A toy robot's chest has two infrared emitters with a receiver between them. Stray light from the emitters must not reach the receiver inside the chest. Design the piece that prevents it.

Datum: the front face of the sensor board, z = 0, receiver at x = 0. The emitters stand at x = ±7.2 mm; they are 5 mm across with a 5.8 mm foot, and 8.6 mm high. The chest panel's underside lies at z = 12. Three windows hang from it at x = 0 and ±7.2, each with a flange 5.9 mm across and 1 mm thick. The middle one has a clear stem, up to 4.6 mm thick, that comes down to z = 4.4. Round the windows, the chest wall leaves a rounded slot of 23.4 by 9.0 mm.

There is no load, and use is indoors. The board is screwed on last, from behind. We need 100,000 a year.

The light has to be boxed in from board to window, so each emitter gets its own tube and the receiver stays open between them. One plate joins the tubes, which makes a single piece to handle.

It is moulded in ABS coloured with carbon black, as a pale plastic would glow through a thin wall and some black dyes let infrared pass. The tubes are 8 mm outside and 6.1 mm inside at the board, which clears the 5.8 mm foot and leaves a wall of 0.95 mm. Both surfaces open by 0.6° toward the plate. There the bore is wide enough to take the window's flange, so no gap is left at that end.

The plate is 23.2 by 8.8 mm and 1.2 mm thick, about 0.1 mm clear of the slot all round. Its middle opening, 6.0 by 6.4 mm, passes the receiver window's flange and stem. Overall height is 12 mm, the distance from board to panel, so the board's screws trap the shield and it needs no fastener.

CAD program (CadQuery, mm):

```python
"""Light shield. Black tubes from the sensor board up round the two outer windows: they keep the emitters' light from the receiver.
The board's front face lies at z = 22 here, and the receiver at x = 0, y = 311."""

import cadquery as cq

LEFT, RIGHT = 1, -1
SIDES = (LEFT, RIGHT)
DRAFT = 1
PIN_DRAFT = 0.6
WINDOW_HEIGHT, WINDOW_PITCH, WINDOW_D, WINDOW_SEAT = 311, 7.2, 5.4, 34
WINDOW_FLANGE_D = 5.9
SHIELD_TUBE = (8, 6.1)
CHEST_CUP_FACE = 22


def oval(wide, high):
    return cq.Sketch().rect(wide, high).vertices().fillet(min(wide, high) / 2 - 0.05).reset()


def window_bar(play):
    return oval(2 * WINDOW_PITCH + WINDOW_D + 2.4 + 2 * play, WINDOW_D + 2.4 + 2 * play)


(d, hole), emitters = SHIELD_TUBE, [(side * WINDOW_PITCH, WINDOW_HEIGHT) for side in SIDES]

bar = (
    cq.Workplane("XY", origin=(0, WINDOW_HEIGHT, WINDOW_SEAT))
    .placeSketch(window_bar(0.5))
    .extrude(-1.2, taper=DRAFT)
)
tubes = (
    cq.Workplane("XY", origin=(0, 0, CHEST_CUP_FACE))
    .pushPoints(emitters)
    .circle(d / 2)
    .extrude(WINDOW_SEAT - 1 - CHEST_CUP_FACE, taper=-PIN_DRAFT)
)
bores = (
    cq.Workplane("XY", origin=(0, 0, CHEST_CUP_FACE))
    .pushPoints(emitters)
    .circle(hole / 2)
    .extrude(WINDOW_SEAT - CHEST_CUP_FACE, taper=-PIN_DRAFT)
)
receiver_window = (
    cq.Workplane("XY", origin=(0, WINDOW_HEIGHT, WINDOW_SEAT - 2))
    .placeSketch(oval(WINDOW_FLANGE_D + 0.1, WINDOW_FLANGE_D + 0.5))
    .extrude(2)
)

result = bar.union(tubes).cut(bores).cut(receiver_window)
```
